- Takes the crank of a car jack and turns the lead screw.
- Datum: the screw's axis and the end face of its collar. That face is flat over 22.4 mm diameter, and the eye is joined to it for good.
- The crank ends in a hook of 10 mm wire. It must drop in by hand and work at a slant, as the car's body is in the way of a straight pull.
- Torque: 18 Nm, either way. None of the car's weight passes through this piece.
- The screw is hardened and tempered with the eye already on it.
- Wheel-well damp, and rough handling.
- Volume: 300,000 a year.

Only torque passes here, so a flat plate is enough. I blank it from 6 mm S355, which welds well to the collar and comes through the screw's heat treatment unharmed.

The hole is 12 mm. That leaves the 10 mm hook 2 mm of play, so it drops in easily and can swing to a slant. The ring round it has a 12.5 mm radius, which leaves at least 6.5 mm of metal on every side.

From the ring the sides taper at 10 degrees to a straight foot, 20.3 mm wide. Its corners lie 10.6 mm from the axis, inside the 11.2 mm of flat collar, so the whole foot meets steel. The foot is resistance welded. In torsion 18 Nm puts about 90 MPa into its 20.3 x 6 mm section.

The hole's centre is 14.5 mm from the collar, which keeps the hook clear of it. The hole is pierced first and the outline blanked after, followed by tumbling.

CAD program (OpenSCAD, mm):

```openscad
// Eye.

$fn = 96;

COLLAR_H = 4.5;
EYE_T = 6;
EYE_END = 31.5;
EYE_R = 12.5;  // for the 10 mm hook of the crank
EYE_TAPER = 10;
EYE_D = 12;
ARC_STEPS = 80;

function polar(r, angle) = r * [cos(angle), sin(angle)];

// The eye about its hole, its foot at -x.
module eye_profile() {
    foot = EYE_R + COLLAR_H - EYE_END;
    side_angle = 90 + EYE_TAPER;
    side = polar(EYE_R, side_angle);
    half = side.y + (foot - side.x) * tan(EYE_TAPER);

    difference() {
        polygon([
            [foot, -half],
            for (i = [0:ARC_STEPS]) polar(EYE_R, side_angle * (2 * i / ARC_STEPS - 1)),
            [foot, half]
        ]);
        circle(d = EYE_D);
    }
}

linear_extrude(height = EYE_T, center = true)
    eye_profile();
```
